Final pinion of a palm-sized actuator, 100,000 a year. It turns on a fixed pin and drives the output gear. Distances are from its upper end face, along the pin.
- Pin: hardened, 1.5 mm diameter. The pinion is slid down onto it, lower end first.
- Output gear: 42 teeth, module 0.4, 20 degrees, shift -0.35, at 11.0 mm centres; its teeth lie from 2.1 to 4.9 mm. Tangential force at stall 117 N.
- A hardened wheel, 1.5 mm thick, is to be fixed on the upper end and brings in 0.32 N m; its teeth add 44 N on the pin in the same direction.
- Axial room 5.3 mm between the faces above and below.
- Greased, reversing, moderate speed.

Centres of 11.0 mm at module 0.4 leave 13 teeth for this pinion. A shift of +0.35 thickens their roots and pairs with the output gear's -0.35.

The teeth run the full 5.0 mm. Over the upper 1.5 mm they are turned down from 6.28 to 5.6 mm, and there they become the spline that carries the wheel. That saves a key or weld, and the step gives the wheel a shoulder.

The 117 N acts on 2.8 mm of face, about 104 N/mm² before the form factor, and every tooth takes it once a turn. So the part is turned and hobbed from 16MnCr5 and case hardened.

The bore is 1.52 mm, 0.02 mm over the pin. About 161 N on 1.5 x 4.7 mm, the bore less its lead-in, is 23 MPa, which greased steel on steel bears at this speed. A 0.3 mm lead-in at the lower end finds the pin.

CAD program (CadQuery, mm):

```python
"""Pinion 3, drawn upside down: its upper end face lies at Z = 0, its lower end at Z = 5."""

import math
import cadquery as cq

LEAD_IN = 0.3  # at the mouths of bores and seats
STAGES = ((0.3, 10, 53), (0.3, 12, 48), (0.3, 12, 48), (0.4, 13, 42))
PRESSURE_ANGLE, SHIFT = 20, 0.35  # pinions are shifted out, wheels in
BACKLASH = (0.03, 0.03, 0.025, 0.02)  # off each tooth, by stage; with the pins' play the output rocks by 0.9 degrees
WHEEL_3_T = 1.5
PINION_3_L = 5.0
STUB_D = {1: 3.9, 2: 3.9, 3: 5.6}  # the pinions' teeth, turned down, are the splines in their wheels
CHAMFER = 0.15
GEAR_BORE = 1.52


def polar(radius, degrees):
    return radius * math.cos(math.radians(degrees)), radius * math.sin(math.radians(degrees))


def pinion_of(stage):
    module, teeth, _ = STAGES[stage]
    return module, teeth, SHIFT, BACKLASH[stage]


def tip_d(module, teeth, shift, _):
    return module * (teeth + 2 + 2 * shift)


def root_d(module, teeth, shift, _):
    return module * (teeth - 2.5 + 2 * shift)


def half_tooth(module, teeth, shift, backlash, radius):
    """Degrees from the middle of a tooth to its involute flank, at that radius."""
    pressure = math.radians(PRESSURE_ANGLE)
    thickness = module * (math.pi / 2 + 2 * shift * math.tan(pressure)) - backlash
    there = math.acos(min(module * teeth / 2 * math.cos(pressure) / radius, 1))
    return math.degrees(thickness / (module * teeth) + math.tan(pressure) - pressure - math.tan(there) + there)


def gear_outline(gear):
    """Spur teeth, the first on +X."""
    module, teeth = gear[:2]
    root, tip, pitch = root_d(*gear) / 2, tip_d(*gear) / 2, 360 / teeth
    start = module * teeth / 2 * math.cos(math.radians(PRESSURE_ANGLE))
    middle = (start + tip) / 2
    foot, waist, crest = [half_tooth(*gear, r) for r in (start, middle, tip)]
    outline = cq.Workplane("XY").moveTo(*polar(root, -foot))
    for k in range(teeth):
        a = k * pitch
        outline = (
            outline.lineTo(*polar(start, a - foot))
            .threePointArc(polar(middle, a - waist), polar(tip, a - crest))
            .threePointArc(polar(tip, a), polar(tip, a + crest))
            .threePointArc(polar(middle, a + waist), polar(start, a + foot))
            .lineTo(*polar(root, a + foot))
            .threePointArc(polar(root, a + pitch / 2), polar(root, a + pitch - foot))
        )
    return outline.close()


def pinion_blank(number, length, stub_l):
    """The turned outline, as radius and height from the end of the stub."""
    stub, tip = STUB_D[number] / 2, tip_d(*pinion_of(number)) / 2
    return [(stub - CHAMFER, 0), (stub, CHAMFER), (stub, stub_l), (tip, stub_l), (tip, length - CHAMFER), (tip - CHAMFER, length)]


def turned(points):
    """A ring about Z, from its section as radius and height."""
    return cq.Workplane("XZ").polyline(points).close().revolve(360, (0, 0, 0), (0, 1, 0))


number = 3
length = PINION_3_L
stub_l = WHEEL_3_T

blank = pinion_blank(number, length, stub_l)
outside = blank[3][0] + 1
result = (
    gear_outline(pinion_of(number))
    .extrude(length)
    .cut(turned([*blank[:3], (outside, stub_l), (outside, 0)]))
    .cut(turned([blank[-1], (outside, length - CHAMFER - 1), (outside, length)]))
    .faces(">Z")
    .workplane(origin=(0, 0, 0))
    .cskHole(GEAR_BORE, GEAR_BORE + 2 * LEAD_IN, 90)
)
```
